Please design the roof of a camera quadcopter's electronics deck. It ties together the tops of eight posts and carries a cover that people also use as the handhold.

From the aircraft's centre (x across, y to the rear, mm), the posts are at (±10.5, -31.8), (±10.5, 44), (±16.3, -89) and (±10, 104), each with an M3 thread. The cover sits on top from y = -39 to 48.5, is 54.6 wide, and is held by the four middle posts. Fingers reach under its long edges, so the roof must be clearly narrower there. It hides whatever lies beneath it.

A video transmitter, 28 mm square and warm in use, sits under the roof round (0, -57). The whole aircraft, 25 N, hangs from the roof when it is carried. Control antennas stand at y = 135, and metal should end at least 20 mm short of them. Every gram costs flight time. Yearly need: 20,000.

Eight posts in a long, narrow pattern suggest a spine. It is 3 mm aluminium 7075-T6, stamped and anodised, about 208 mm long. Most of it is 31 to 41 mm wide, so the 54.6 mm cover overhangs it and fingers find a hold. It ends at y = 110, which is 25 mm short of the antennas, in two prongs that each reach one rear post.

Two windows of 21 x 28 and 21 x 30 mm lie under the cover, where nobody sees them. They save about 10 g and leave strips 5 mm wide at the narrow part. A pointed window over the transmitter lets its heat rise, and a similar one lightens the rear.

Stamping limits the holes. Two small ones at the tail are 2 mm, less than the sheet's thickness, and the rear post holes have only about 2 mm of metal beside them. These four are drilled.

The part in FreeCAD (millimetres):

```python
"""Top plate."""

from math import cos, radians, sin, tan
import FreeCAD as App
import Part
from FreeCAD import Vector

CORNERS = [(-1, -1), (1, -1), (1, 1), (-1, 1)]  # front left, front right, rear right, rear left
PLATE_T = 3
M3_CLEAR = 3.2
MOTOR_X, MOTOR_Y, SWEEP = 168, 138, 34
ROOT_SCREWS = (-190, -177)
TOP_OUTLINE = [(0, -88, 10), (9, -92.5, 3), (10.5, -98.5, 1), (17, -96.5, 6), (22.5, -88.5, 3), (17.4, -81, 6), (17.4, -47, 6), (20.5, -39, 4),
               (20.5, -26, 6), (15.5, -14, 10), (15.5, 57, 20), (12.6, 77, 10), (17.5, 89.5, 3), (13.8, 102, 8), (13, 109.5, 2.5), (6.4, 110, 2), (6.2, 99.5, 3), (0, 96.5, 8)]
TOP_WINDOWS = [(-78.5, -44.5), (50, 78)]  # from y, to y
WINDOW_W, WINDOW_POINT = 9.4, 5
ROOF_WINDOWS = [(0, -11, 21, 28), (0, 22, 21, 30)]  # under the cover: x, y, width, length
TAIL_HOLE, TAIL_HOLE_Y, TAIL_PIN_HOLE, TAIL_PIN_X = 8, 90, 2, 7
NOSE_POST, TRAY_POST_Y, TAIL_POST = (16.3, -89), 44, (10, 104)


def arm_xy(s, t=0):
    """A place on the rear right arm, in plan."""
    return MOTOR_X + s * cos(radians(SWEEP)) + t * sin(radians(SWEEP)), MOTOR_Y + s * sin(radians(SWEEP)) - t * cos(radians(SWEEP))


def fourfold(x, y):
    return [(sx * x, sy * y) for sx, sy in CORNERS]


def pair(x, y):
    return [(-x, y), (x, y)]


def outline(corners):
    """A face from corners (x, y, radius)."""
    points = [Vector(x, y, 0) for x, y, r in corners]
    arcs = []
    for i, p in enumerate(points):
        r = corners[i][2]
        u = (points[i - 1] - p).normalize()
        v = (points[(i + 1) % len(points)] - p).normalize()
        half_angle = u.getAngle(v) / 2
        trim = r / tan(half_angle)
        middle = p + (u + v).normalize() * (r / sin(half_angle) - r)
        arcs.append((p + u * trim, middle, p + v * trim))
    edges = []
    for i, (start, middle, end) in enumerate(arcs):
        edges.append(Part.LineSegment(arcs[i - 1][2], start).toShape())
        edges.append(Part.Arc(start, middle, end).toShape())
    return Part.Face(Part.Wire(edges))


def symmetric(half):
    """A face from the corners of its right half."""
    return outline([*half, *((-x, y, r) for x, y, r in reversed(half) if x)])


def rounded(x0, x1, y0, y1, r):
    return outline([(x0, y0, r), (x1, y0, r), (x1, y1, r), (x0, y1, r)])


def centred(x, y, w, h, r):
    return rounded(x - w / 2, x + w / 2, y - h / 2, y + h / 2, r)


def hole(x, y, diameter):
    return Part.makeCylinder(diameter / 2, PLATE_T, Vector(x, y, 0))


INNER_SCREWS = fourfold(*arm_xy(ROOT_SCREWS[0]))
TRAY_POSTS = [*INNER_SCREWS[:2], *pair(INNER_SCREWS[1][0], TRAY_POST_Y)]
END_POSTS = [*pair(*NOSE_POST), *pair(*TAIL_POST)]
POSTS = [*TRAY_POSTS, *END_POSTS]

windows = [symmetric([(0, y0, 2), (WINDOW_W / 2, y0 + WINDOW_POINT, 2), (WINDOW_W / 2, y1 - WINDOW_POINT, 2), (0, y1, 2)])
           for y0, y1 in TOP_WINDOWS]
windows += [centred(*window, 4) for window in ROOF_WINDOWS]

holes = [hole(x, y, M3_CLEAR) for x, y in POSTS]
holes.append(hole(0, TAIL_HOLE_Y, TAIL_HOLE))
holes += [hole(x, y, TAIL_PIN_HOLE) for x, y in pair(TAIL_PIN_X, TAIL_HOLE_Y)]

up = Vector(0, 0, PLATE_T)
plate = symmetric(TOP_OUTLINE).extrude(up)
for cutter in [window.extrude(up) for window in windows] + holes:
    plate = plate.cut(cutter)

result = plate
Part.show(result)
```
